Each lifting jack of a 25 t transport platform is bolted to the end plate of a hollow side girder. Horizontal stiffeners inside the girder must take the jack's overturning moment.

- Two per jack, 170 mm apart in height and identical; eight per platform, 48 a year.
- Datum: the corner between the inner web and the diaphragm. The outer wall is 473 mm away in x, and the end plate 142 mm away in y.
- At full relief pressure, with no losses taken off, the jack pushes with 110 kN, at x = 305 and 195 mm outside the end plate's outer face.
- Upright welds with 10 mm legs fill the girder's corners.
- During assembly, part of the wheel suspension rises past the lower stiffener. It comes through a cut-out in the diaphragm, fills x = 7.5 to 232.5 and reaches y = 4.
- Indoor use; welded into a painted steel frame.

The moment is 110 kN x 195 mm = 21.4 kN m. Two shelves 170 mm apart turn it into a pair of 126 kN forces in their own planes, so a flat plate is enough.

I cut it from 12 mm S355, which welds readily to the girder, and fill the space of 473 x 142 mm. The corners are cut off by 15 mm to clear the upright welds. Along the first 237.5 mm the edge is set back by 10 mm, which leaves 6 mm for the suspension to pass.

After these cuts, 112 mm of edge remains at each side wall. The jack stands nearer the outer wall, which takes 305 / 473 of the force: 81 kN / (112 x 12) = 60 MPa in shear, where S355 yields at 205 MPa. Between the walls the shelf also bends, with 81 kN x 168 mm = 13.6 kN m. A 100 mm strip of the 20 mm end plate, welded along its edge, serves as a flange and brings the section to 78 000 mm3, so the stress is 174 MPa, half the yield of 355 MPa. The notch is needed only at the lower level, but one shape for both levels means that none can be welded in at the wrong height. The plate needs no machining.

The model, in CadQuery:

```python
"""Girder shelf, drawn where it stands in the platform: the brief's datum is at x = 455, y = 2368, and z = 0 is the middle of the plate."""

import cadquery as cq

SKIN, WEB, THICK = 12, 15, 20  # plate thicknesses
FRAME_Y = 2530
WALL_X = 940
WEB_X = 440
GIRDER_X = (WEB_X + WEB, WALL_X - SKIN)  # the room inside a side girder
WHEEL_X = 575
WHEEL_Y = 2000
BLOCK_Y = 322
TRUNNION_SEAT = (225, 100, 40)
SWING_T = 30
SEAT_END = WHEEL_X + TRUNNION_SEAT[0] / 2
RUB_PAD = (80, 60, 10)
RUB_PLAY = 1
WELL = BLOCK_Y + SWING_T / 2 + RUB_PAD[2] + RUB_PLAY  # from an axle to the frame's plates before and behind it
NOSE_Y = WHEEL_Y + WELL + THICK


def span(x0, x1, y0, y1):
    """A plate between two corners, SKIN thick about z = 0."""
    return cq.Workplane("XY", origin=(x0, y0, 0)).box(x1 - x0, y1 - y0, SKIN, centered=(False, False, True))


def make_girder_shelf():  # two of them take a jack's moment into the girder
    return (
        span(*GIRDER_X, NOSE_Y, FRAME_Y - THICK)
        .edges("|Z")
        .chamfer(15)  # clears the upright welds
        .cut(span(0, SEAT_END + 5, 0, NOSE_Y + 10))  # lets the bogie's seat pass
    )


result = make_girder_shelf()
```
